The last gear of a floor robot's wheel drive turns the axle at 73 rpm with 0.06 N m, or up to 0.2 N m at the motor driver's current limit, in a closed case, and 100,000 a year are needed. Measured along the axle from the face of the inner bush, the outer bush begins at 6.6 mm and the axle has a knurled seat of 5 mm diameter between them; the driving pinion has 14 teeth of module 0.5, shifted out by 0.4 of the module and shortened to 4.08 mm tip radius, lies 14.5 mm away and spans 2.35 to 6.35 mm. On the pinion's shaft a larger wheel of 9.3 mm tip radius fills the space up to 2.35 mm, and the case wall stands 12.7 mm from the axle's axis.

At 14.5 mm centres and module 0.5, a 14-tooth pinion calls for 44 teeth. They are shifted inward by 0.4 to match the pinion, which puts the tips at 11.3 mm, clear of the case.

The neighbouring large wheel comes within 5.2 mm of the axle's axis. So the toothed disc, 3.5 mm wide, sits at the outer end, and only a hub of 4.4 mm radius passes beside that wheel. The hub makes the gear 6.3 mm long, which leaves 0.15 mm of play to each bush and gives the press fit its length. The bore is 4.94 mm on the 5 mm seat.

At 0.2 N m the tooth force is 0.2/0.011 = 18 N. A tooth is 0.83 mm thick at its root, and at worst takes the force at its tip, on a line that crosses the tooth's middle 1.05 mm further out. Over 3.4 mm of shared face that is 6 x 18 x 1.05/(3.4 x 0.83²) = 48 MPa at the root. Moulded acetal, which yields at about 65 MPa, bears that as a peak, and the 15 MPa of normal driving lastingly. But sharp corners at the roots, of 0.03 mm or so in a mould, would raise the stress there by two thirds, to 80 MPa and past the yield. So the roots have a radius of 0.15 mm. The tooth is then weakest where it is 0.84 mm thick, 0.95 mm below the force: 6 x 18 x 0.95/(3.4 x 0.84²) = 43 MPa. By Dolan and Broghamer's formula the radius still raises that 1.40 times, to 60 MPa at the peak and 18 MPa in normal driving. The pinion's tips stay 0.25 mm off the root circle, so there is room for it. A ring-shaped recess thins the web to 2 mm, nearer to the other walls, so that the disc shrinks more evenly.

The model, in CadQuery:

```python
"""Axle gear. z runs outward from its inner end, which lies 0.15 mm from the inner bush's face; SEAT_FROM and SEAT_TO count from the motor's face."""

import math
import cadquery as cq

MODULE = 0.5
SHIFT = 0.4
BACKLASH = 0.07
TOOTH_ROOT = 0.15  # radius at the teeth's roots; the pinion's tips stay 0.25 off the root circle
AXLE_TEETH = 44
AXLE_SEAT = 5
SEAT_FROM = 11
SEAT_TO = 17.3


def polar(r, angle):
    return r * math.cos(math.radians(angle)), r * math.sin(math.radians(angle))


def turned(*profile):
    """The (r, z) profile revolved about z."""
    return cq.Workplane("XZ").polyline(profile).close().revolve(360, (0, 0, 0), (0, 1, 0))


def lean(height, draft):
    return height * math.tan(math.radians(draft))


def spur(teeth, shift, addendum=1.0, phase=0.0, module=MODULE):
    """Involute teeth, 20 degrees; one points along +x, or a gap with phase 0.5."""
    pitch, pressure = module * teeth / 2, math.radians(20)
    base, tip, root = pitch * math.cos(pressure), pitch + module * (addendum + shift), pitch - module * (1.25 - shift)
    thick = module * (math.pi / 2 + 2 * shift * math.tan(pressure)) - BACKLASH
    involute = lambda a: math.tan(a) - a
    half = lambda r: math.degrees(thick / (2 * pitch) + involute(pressure) - involute(math.acos(min(base / r, 1))))
    middle = (root + tip) / 2
    outline = cq.Workplane("XY").moveTo(*polar(root, 360 * phase / teeth - half(root)))
    for k in range(teeth):
        a = 360 * (k + phase) / teeth
        outline = (
            outline.threePointArc(polar(middle, a - half(middle)), polar(tip, a - half(tip)))
            .lineTo(*polar(tip, a + half(tip)))
            .threePointArc(polar(middle, a + half(middle)), polar(root, a + half(root)))
        )
        if k < teeth - 1:
            outline = outline.lineTo(*polar(root, a + 360 / teeth - half(root)))
    return outline.close().val()


width, length = 3.5, SEAT_TO - SEAT_FROM

# The corners inside the pitch circle are the teeth's roots
teeth = (
    cq.Sketch()
    .face(spur(AXLE_TEETH, -SHIFT, phase=0.5))
    .vertices()
    .filter(lambda v: math.hypot(v.X, v.Y) < MODULE * AXLE_TEETH / 2)
    .fillet(TOOTH_ROOT)
    .reset()
)
gear = cq.Workplane("XY", origin=(0, 0, length - width)).placeSketch(teeth).extrude(width)
gear = gear.union(cq.Workplane("XY").circle(4.4).extrude(length - width))

slope = lean(width - 2, 3)
gear = gear.cut(
    turned((4.6, length - width), (8.5, length - width), (8.5 - slope, length - 2), (4.6 + slope, length - 2))
)

# The axle's bore with a lead-in chamfer
bore, lead = (AXLE_SEAT - 0.06) / 2, 0.3
gear = gear.cut(turned((0, 0), (bore + lead, 0), (bore, lead), (bore, length), (0, length)))

result = gear
```
